Between a robot's left upper arm and elbow, one frame hangs from a drive above and carries the elbow's drive. Datum: centre of the upper drive's output face, which looks down; x forward, y outward, z up. That output has a 40 mm pilot, six M3 threads on 27 mm and a dowel at y = 13.5. It turns 150° each way and must be stopped 3° later: a fixed lug, 12° wide in front, hangs down to z = −1.8 between the radii 25.7 and 27.5.

The elbow drive, 56 mm in diameter, lies along y at x = 16, z = −94, with its rear face at y = −28, four M3 threads on 50 mm and, midway between the lower two on that circle, a 3 mm dowel at x = 22.05, z = −118.26. The forearm's ring turns round it from y = −13.5 outward. Both drives peak at 25 N m. A cable comes down the centre to the elbow drive's rear. A cover needs an M3 thread at x = 2, y = −28, z = −24. 1,000 a year.

The forearm's ring takes all the room outward of y = −13.5, so the elbow drive can be held only by its inner end. I mill the frame from 7075-T6 as a disc under the upper drive, one bar down the inner side, and a shallow cup.

The cup's floor is 3.5 mm thick and takes the drive's screws. Its rim is 9 mm deep and ends at y = −19, which leaves 5.5 mm to the ring.

The bar is 26 × 9 mm. Beside the top of the cable's opening 21 mm are left, and 25 N m across the thin side give 25,000 / (21 × 9² / 6) = 88 MPa.

Round the disc's hub the top is cut back to z = −2.2, so the fixed lug can pass. One lug is left standing at the rear, 42° wide, which gives 180 − 21 − 6 = 153° each way. At the stop it bears about 940 N on 2.8 × 1.8 mm, or 190 MPa.

CAD program (CadQuery, mm):

```python
"""Left arm frame."""

import math
import cadquery as cq

ELBOW_FORWARD, ELBOW_DROP = 16, 94
outside, gear_end = 56, 22
flange, flange_bore, flange_circle, screw = 40, 17, 27, 3
rear_circle, rear_seat, thick_seat = 50, 3.5, 7
slot, window = 6, 42
PILOT = 1
STATOR_LONG = 20
REAR_COVER = 1
stator_front = gear_end + 2
wall_front = stator_front + STATOR_LONG + 0.5
wall_back = wall_front + 1.5
long = wall_back + 8 + REAR_COVER
PITCH = 0.5
CLEARANCE = 3.4

ELBOW_Y = 27
ELBOW_TURN = math.radians(14)
DOWEL_SLIP = 0.02
ELBOW_CUP = 30
SHOULDER_YAW_RANGE = (-150, 150)
OVERRUN = 3
ARM_LUG = (25.7, 27.5)
ARM_LUG_HALF = 6
ARM_HUB, ARM_LUG_ROOM = 23, 2.2  # the top is cut back to this radius, and so far below the upper drive's output face, for the fixed lug to pass
ARM_FIX = (2, -28, -24)
FIX_DEEP = 5.5


def polar(radius, angle):
    a = math.radians(angle)
    return (radius * math.cos(a), radius * math.sin(a))


def arm_lug_way(limits):
    """What the frame leaves free round its hub for the upper drive's fixed lug; its own lug stays."""
    low, high = limits
    middle = 180 - (low + high) / 2
    half = 180 - (high - low) / 2 - OVERRUN - ARM_LUG_HALF
    inner, outer = ARM_HUB - 1, ARM_LUG[1]
    height = ARM_LUG_ROOM + PILOT
    floor = cq.Workplane("XY", origin=(0, 0, -ARM_LUG_ROOM))
    lug = (
        floor.moveTo(*polar(inner, middle - half))
        .lineTo(*polar(outer, middle - half))
        .threePointArc(polar(outer, middle), polar(outer, middle + half))
        .lineTo(*polar(inner, middle + half))
        .close()
        .extrude(height)
    )
    # a cutter's radius in each corner between hub and lug
    hub = (
        floor.circle(ARM_HUB).extrude(height)
        .union(lug)
        .edges("|Z")
        .filter(lambda e: -ARM_HUB < e.Center().x < 0)
        .fillet(1.4)
    )
    return floor.circle(outside).extrude(height).cut(hub)


back, rim = ELBOW_Y - long, -19
rear = back - rear_seat

# top disc, upright, web and elbow cup
web = [(-12, -50), (-12.5, -88), (ELBOW_FORWARD, -ELBOW_DROP), (28, -71), (14, -50)]
body = (
    cq.Workplane("XY", origin=(0, 0, -thick_seat)).circle(29).extrude(thick_seat + PILOT)
    .union(
        cq.Workplane("XY", origin=(-12, -28, -56))
        .box(26, rim + 28, 56 + PILOT, centered=False)
    )
    .union(cq.Workplane("XZ", origin=(0, rim, 0)).polyline(web).close().extrude(rim - rear))
    .union(
        cq.Workplane("XZ", origin=(ELBOW_FORWARD, back, -ELBOW_DROP))
        .circle(outside / 2).extrude(rear_seat)
    )
    .union(
        cq.Workplane("XZ", origin=(ELBOW_FORWARD, rim, -ELBOW_DROP))
        .circle(ELBOW_CUP).extrude(rim - back + 1.5)
    )
)

# room for the elbow unit and for the upper drive's lug
elbow = cq.Workplane(
    cq.Plane(
        origin=(ELBOW_FORWARD, rear, -ELBOW_DROP),
        xDir=(-math.sin(ELBOW_TURN), 0, math.cos(ELBOW_TURN)),
        normal=(0, 1, 0),
    )
)
body = body.cut(elbow.workplane(offset=rear_seat).circle((outside + 0.1) / 2).extrude(long))
body = body.cut(arm_lug_way(SHOULDER_YAW_RANGE))

# output flange: pilot, bore, six screws and dowel
seat = cq.Workplane("XY", origin=(0, 0, -thick_seat))
body = (
    body.cut(cq.Workplane("XY").circle(flange / 2).extrude(PILOT))
    .cut(seat.circle((flange_bore - 1) / 2).extrude(thick_seat + PILOT))
    .cut(
        seat.polarArray(flange_circle / 2, 0, 360, 6)
        .circle(CLEARANCE / 2).extrude(thick_seat + PILOT)
    )
    .cut(
        seat.moveTo(0, flange_circle / 2)
        .circle((screw + DOWEL_SLIP) / 2).extrude(thick_seat + PILOT)
    )
)

# rear of the elbow unit: window for its sockets, screws, dowel and the cable's way
way = slot + 2
body = (
    body.cut(elbow.circle(window / 2).extrude(rear_seat))
    .cut(
        elbow.polarArray(rear_circle / 2, 45, 360, 4)
        .circle(CLEARANCE / 2).extrude(rear_seat)
    )
    .cut(
        elbow.moveTo(-rear_circle / 2, 0)
        .circle((3 + DOWEL_SLIP) / 2).extrude(rear_seat + REAR_COVER)
    )
    .cut(elbow.pushPoints([(21, 0)]).slot2D(42 + way, way).extrude(rear_seat + 4))
    .cut(elbow.pushPoints([(40.5, 0)]).slot2D(3 + way, way).extrude(long))
)

# blind thread, with the tap drill two pitches deeper
fix = cq.Workplane("XZ", origin=ARM_FIX)
body = (
    body.cut(fix.circle(3 / 2).extrude(-FIX_DEEP))
    .cut(fix.circle((3 - PITCH) / 2).extrude(-(FIX_DEEP + 2 * PITCH)))
)

result = body
```
